This part holds a flooded brushless motor in the middle of a thruster tunnel. Stations run from a small rib in the tunnel, positive towards the propeller.
- Tunnel bore 70 mm. The part is pushed up to the rib from behind; M3 screws come through the tunnel's wall at -4 mm, at 30°, 150° and 270°.
- Stator: bore 12 mm, from +3 to +17, bonded on. Its windings start at +1 and are 14.6 mm across inside.
- The rotating bell, 35 mm across, starts at +1.
- 4 mm shaft in two flanged bushes, 5.5 mm outside and 6 long, flanges 0.75 mm thick. The shaft's thrust faces stand at -8.85 and +19.85; end play 0.2 mm.
- A 4 mm lead leaves backwards at 90°, 11 mm from the axis, in a grommet for a 6 mm hole.
- A zinc anode, 10 mm across with an M3 screw, needs bare metal on the back. It guards the tunnel too, through the M3 screws in the tunnel's wall, so their threads must be bare.
- Thrust 18 N either way, torque 0.4 N m peak. Water must pass freely. 80 a year.

Both bushes and the stator must share one axis, so the part is turned and reamed from 6061, and the gaps between three arms are milled afterwards. Hard anodising resists the sea.

The body is 27 mm long between the bushes' flanges: with 1.5 mm of flanges, that leaves the 0.2 mm of play. A tube 11.96 mm across carries the stator. Behind it a 14 mm neck, 3 mm long, stays inside the windings' heads.

The arms are 6 mm wide and 8 mm deep. Thrust bends each with only 6 N x 17.5 mm, about 2 MPa, so the M3 thread in its end sets the width: 1.5 mm of metal stays on each side. The 35 mm hub lies in the bell's shadow and blocks no more water. It has room for the lead's hole and, opposite, for the anode's pad, which is cut after anodising and stays bare. The arms' threads are cut after anodising too, so that their screws bond the tunnel to the anode.

The part in OpenSCAD (millimetres):

```openscad
// Motor spider. Its axis is y, positive towards the propeller; the rib, station 0 of the brief, is at y = -16.

$fn = 96;
eps = 0.01;

MODULE_L = 100;
SMALL_ANODE = [10, 4];
PAD_DEPTH = 0.2;
TUNNEL_R = 35;
SPIDER_BACK = -24;
SPIDER_FRONT = -16;
SPIDER_HUB_R = 17.5;
SPIDER_ARM = 6;
SPIDER_ANGLES = [30, 150, 270];
SPIDER_NOSE = 3;
SPIDER_LEAD_R = 11;
SPIDER_ANODE_R = 11.5;
WET_BUSH = [4, 5.5, 6, 9.5, 0.75];
WET_STATOR = [6, 13, -13, 1];  // bore radius, outer radius, from, to
PITCH = 0.5;  // M3

SMALL_ANODE_PAD = SMALL_ANODE[0] + 1;
SPIDER_MID = (SPIDER_BACK + SPIDER_FRONT) / 2;
SEAT_R = WET_BUSH[1] / 2;
SPIDER_R = TUNNEL_R - 0.05;
SPIGOT_R = WET_STATOR[0] - 0.02;
CHAMFER = 0.3;
SPIDER = [
    [SEAT_R + CHAMFER, SPIDER_BACK],
    [SPIDER_R - CHAMFER, SPIDER_BACK],
    [SPIDER_R, SPIDER_BACK + CHAMFER],
    [SPIDER_R, SPIDER_FRONT - CHAMFER],
    [SPIDER_R - CHAMFER, SPIDER_FRONT],
    [7, SPIDER_FRONT],
    [7, WET_STATOR[2]],
    [SPIGOT_R, WET_STATOR[2]],
    [SPIGOT_R, SPIDER_NOSE - CHAMFER],
    [SPIGOT_R - CHAMFER, SPIDER_NOSE],
    [SEAT_R + CHAMFER, SPIDER_NOSE],
    [SEAT_R, SPIDER_NOSE - CHAMFER],
    [SEAT_R, SPIDER_BACK + CHAMFER]
];

// A hole along +z, from just outside the face at z = 0.
module hole(d, depth) {
    translate([0, 0, -eps])
        cylinder(d = d, h = depth + eps);
}

// Tapped so deep, and drilled on by two pitches.
module blind_tap(d, depth) {
    hole(d, depth);
    hole(d - PITCH, depth + 2 * PITCH);
}

// A place on an aft-facing surface, with z pointing into the work.
module on_back(y, z) {
    translate([0, y, z])
        rotate([-90, 0, 0])
            children();
}

module spider_arms() {
    offset(r = -4)
        offset(delta = 4)
            union() {
                circle(SPIDER_HUB_R, $fn = 192);
                for (a = SPIDER_ANGLES)
                    rotate(a)
                        translate([0, -SPIDER_ARM / 2])
                            square([TUNNEL_R + 1, SPIDER_ARM]);
            }
}

module spider() {
    difference() {
        intersection() {
            rotate([-90, 0, 0])
                rotate_extrude($fn = 192)
                    polygon(SPIDER);
            rotate([90, 0, 0])
                linear_extrude(height = 2 * MODULE_L, center = true)
                    spider_arms();
        }

        // anode: spot face and tapped hole
        on_back(SPIDER_BACK, -SPIDER_ANODE_R)
            hole(SMALL_ANODE_PAD, PAD_DEPTH);
        on_back(SPIDER_BACK + PAD_DEPTH, -SPIDER_ANODE_R)
            hole(3, SPIDER_FRONT - SPIDER_BACK);

        // taps in the ends of the arms
        for (a = SPIDER_ANGLES)
            rotate([0, -a, 0])
                translate([SPIDER_R, SPIDER_MID, 0])
                    rotate([0, -90, 0])
                        blind_tap(3, 6);

        // lead
        on_back(SPIDER_BACK, SPIDER_LEAD_R)
            hole(6, SPIDER_FRONT - SPIDER_BACK + 0.5);
    }
}

spider();
```
